Each small station of a punch press turret guides a tool that slides up and down 180 times a minute. The steel disc is too soft to guide it, so it needs a lining that can be replaced.

Datum: station axis, disc underside z = 0.

1. The disc is 100 thick. Its bore is 39 up to z = 54 and 47 above that.
2. The tool guide is ground to 25.36. The finished bore must be 25.40.
3. The guide has a keyway 5.12 wide and 2.2 deep. A hardened pin, 5 x 8, must stand 2 into the bore at z = 20 and never work loose.
4. A lifter spring, 27.4 inside and 33.4 outside, stands on the lining at z = 60 and pushes with up to 150 N.
5. The lining must not move down through the disc.
6. Make 1200 a year.

Wear and a true bore come first, so the bush is 100Cr6: turned, drilled, hardened, then ground outside and in the bore in one holding.

The outside is 39.04, a press fit of 0.04 in the disc. Pressing closes the bore by less, about 0.04 x 25.4 / 39 = 0.026. So the bore is ground to 25.426, which ends at 25.40 and leaves 0.04 of play. With the whole 0.04 allowed for, at 25.44, it would end at 25.414: 0.014 too wide, with 0.054 of play for the tool.

The bush is 60 long. Its top 6 form a collar of 45, which rests on the disc's step at z = 54 and gives the spring a seat. A grinding relief under the collar lets it sit flat, and a 3 mm lead-in starts it straight.

The key hole goes radially through one wall at z = 20. With 2 of the pin in the bore, its outer end lies 0.8 below the bush's surface. Once pressed in, the disc's own bore shuts the pin in.

The part in FreeCAD (millimetres):

```python
"""Guide bush A."""

import math
import FreeCAD as App
import Part
from FreeCAD import Vector


def pressed(d):
    """The diameter that is pressed into a bore of d."""
    return d + round(0.03 + d / 3000, 2)


def unpressed(bore, seat):
    """The bore that the bush is made with: pressed steel in steel, it closes by the press fit times bore / seat."""
    return round(bore + (pressed(seat) - seat) * bore / seat, 3)


LEAD_ANGLE = 20
UNDERCUT = (3.2, 0.7, 0.6)
BUSH_L = 60
TOOL_KEY = (5, 2)
KEY_L, KEY_Z = 8, 20  # the key is a dowel, pressed through the bush's wall; the disc's bore shuts it in
BUSH_COLLAR = (6, 6)
GUIDE = 25.4

bush_d = round(GUIDE) + 14
guide_bore = unpressed(GUIDE, bush_d)

r = pressed(bush_d) / 2
collar_r = (bush_d + BUSH_COLLAR[0]) / 2
bore_r = guide_bore / 2
seat = BUSH_L - BUSH_COLLAR[1]
lead = 3
edge = 0.5  # chamfers at the collar's end

# A groove under the collar with a ramp and a radius, as hardened work wants it: a grinding relief or an oil groove.
# The ramp starts 0.1 outside the shaft.
width, depth, radius = UNDERCUT
groove_r = r - depth
ramp_z = seat - width + width / 2 * 0.1 / (depth + 0.1)

# Half section, from the groove's radius round to its other end
points = [Vector(x, 0, z) for x, z in [
    (groove_r + radius, seat),
    (collar_r, seat),
    (collar_r, BUSH_L - edge),
    (collar_r - edge, BUSH_L),
    (bore_r + edge, BUSH_L),
    (bore_r, BUSH_L - edge),
    (bore_r, 0),
    (r - lead * math.tan(math.radians(LEAD_ANGLE)), 0),
    (r, lead),
    (r, ramp_z),
    (groove_r, seat - width / 2),
    (groove_r, seat - radius),
]]
k = radius * (1 - math.sqrt(0.5))
arc = Part.Arc(points[-1], Vector(groove_r + k, 0, seat - k), points[0]).toShape()
profile = Part.Face(Part.Wire(Part.makePolygon(points).Edges + [arc]))
bush = profile.revolve(Vector(0, 0, 0), Vector(0, 0, 1), 360)

# The key's hole, from the key's inner end out through the bush's wall
key_tip = Vector(GUIDE / 2 - TOOL_KEY[1], 0, KEY_Z)
key_hole = Part.makeCylinder(TOOL_KEY[0] / 2, 2 * KEY_L, key_tip, Vector(1, 0, 0))

result = bush.cut(key_hole)
Part.show(result)
```
